Motor cables of a test rover pass through a small junction box that rides on the upper wishbone. The box needs a mount. Take the middle of the box's front face as the datum, x outward, z up.

- The box is 58 wide, 80 high and 40 deep. It hangs behind the mount on two M5 screws, at x = ±15, z = 20.
- The wishbone ends in a steel bar whose flat rear face lies in the plane of the mount's front. That face spans z = -35 to -5, and begins at x = 25. It is 14 mm wide on the rear wishbones and 10 mm on the front ones.
- Count the box and its hanging cables as 1 kg, shaken at 10 g.
- Left and right wishbones are mirrored.
- Stones and water are thrown at it. Eight are made a year.

Box and bar overlap in height but hardly in width, so the mount is a flat plate that covers most of the box's front and reaches sideways across the bar.

It is S355, 3.04 mm thick, and is welded to the steel bar and coated with it. The 100 N load acts 25 mm from the bar's edge. That is 2.5 N m. The plate is 64 mm high there, but only its lowest 27 mm lie on the bar. If these bear it all, they see about 60 MPa, a sixth of the steel's yield.

The plate ends past the bar in a tip 24 mm high. Its lower edge stays 3 mm above the bar's, which leaves a step for the weld. From the tip a slanted edge rises to the box's width. The two 5.5 mm holes take the box's screws from the front.

A laser cuts it in one pass. With no bends, the same plate turned over serves the mirrored side.

The model, in build123d:

```python
"""Junction bracket, as it sits on a right wishbone. X points outward and Y up (the brief's z); Z runs rearward from the plate's front, so the box's front face lies at Z = THICK."""

from build123d import *

THICK = 3.04
CLEAR = {3: 3.4, 4: 4.5, 5: 5.5, 6: 6.6, 8: 9, 10: 11, 12: 13}  # clearance holes by thread
ARM = 300
BLOCK = 30
BLOCK_GAP = 36
LEG_END = ARM - BLOCK_GAP - BLOCK
JUNCTION, JUNCTION_X, JUNCTION_RISE = (58, 40, 80), 209, 20
JUNCTION_SCREWS = [(-15, 20), (15, 20)]


def outline(corners, radius=0):
    with BuildSketch() as sketch:
        twice_area = sum(a[0] * b[1] - b[0] * a[1] for a, b in zip(corners, [*corners[1:], corners[0]]))
        Polygon(*(corners if twice_area > 0 else corners[::-1]), align=None)
        if radius:
            fillet(sketch.vertices(), radius)
    return sketch.sketch


def discs(d, places):
    return [Face(Wire.make_circle(d / 2, Plane((*place, 0)))) for place in places]


def plate(shape, thickness, holes=()):
    """A flat piece on Z = 0, less its holes and windows."""
    with BuildPart() as part:
        with BuildSketch() as sketch:
            add(shape)
            if holes:
                add(list(holes), mode=Mode.SUBTRACT)
        extrude(sketch.sketch, amount=thickness)
    return part.part


width, _, height = JUNCTION
low, tip = -JUNCTION_RISE - BLOCK / 2 + 3, LEG_END + BLOCK - 3 - JUNCTION_X

result = plate(outline([(-width / 2, low), (tip, low), (tip, low + BLOCK - 6), (width / 2, height / 2 - 8), (-width / 2, height / 2 - 8)], 4), THICK, discs(CLEAR[5], JUNCTION_SCREWS))
```
